- This line brings nitrogen into the chamber of a vacuum oven through its back wall.
- Datum: the centre of a 6.1 mm hole in that wall, on the wall's inside face. The wall is stainless steel, 3 mm thick.
- The other end enters a compression elbow for 6 mm tube. The tube bottoms 479 mm to the left and 42 mm behind the datum, at the same height, pointing left. It must be straight for 21 mm there.
- On the way it passes a 12 mm slot in a sheet, 375 mm to the left and centred 42 mm behind the datum.
- Cabinet parts begin 51 mm behind the datum.
- Flow 10 litres a minute, at up to 0.3 bar; otherwise full vacuum. The wall can reach 280 °C at the hole, which lies close under the chamber's heated roof. Ethanol and water vapour are present.
- 1,000 a year.

The elbow fixes the outside diameter at 6 mm. With a 1 mm wall the bore is 4 mm, and 10 litres a minute flow through it at 13 m/s, which is no hindrance.

Stainless 304 welds to the chamber's wall and stands the vapours. One bend is all the route needs: 42 mm straight back, then 479 mm to the left. A bent tube has no joint in the hot space behind the chamber, where a second fitting could leak.

The bend's radius is 12 mm, twice the diameter. That leaves 27 mm of straight tube between the wall's outside and the bend, so a torch can get round the weld. The outer side of the tube lies 45 mm behind the datum, 6 mm clear of the cabinet's parts. The inner end is flush with the inside of the wall, so nothing stands out into the chamber.

The model, in OpenSCAD:

```openscad
// Gas stub.

$fn = 96;

COLUMN_W = 142;
COLUMN_X = COLUMN_W / 2;
VALVE_PITCH = 80;
GAS_X = COLUMN_X - VALVE_PITCH / 2;
CHAMBER_D = 370;
WALL = 3;
RIM_Y = -17;
BACK_Y = RIM_Y + CHAMBER_D + WALL;  // the back wall's outside
SMALL_TUBE = 6;
TUBE_WALL = 1;
TUBE_BEND = 2;
TUBE_SEAT = 10;
STUB_Y = 395;
GAS_STUB = [520, 474];

eps = 0.01;

d = SMALL_TUBE;
wall = TUBE_WALL;
radius = TUBE_BEND * d;
leg_y = STUB_Y - (BACK_Y - WALL);            // from the chamber to the corner
leg_x = GAS_STUB[0] - (GAS_X + TUBE_SEAT);   // from the corner to the tube's seat in the elbow

// A round rod along the route, longer by extra at both ends
module rod(r, extra = 0) {
    translate([0, -extra, 0])
        rotate([-90, 0, 0])
            cylinder(r = r, h = leg_y - radius + extra + eps);

    translate([-radius, leg_y - radius, 0])
        rotate_extrude(angle = 90)
            translate([radius, 0])
                circle(r);

    translate([-radius + eps, leg_y, 0])
        rotate([0, -90, 0])
            cylinder(r = r, h = leg_x - radius + extra + eps);
}

difference() {
    rod(d / 2);
    rod(d / 2 - wall, extra = 1);
}
```
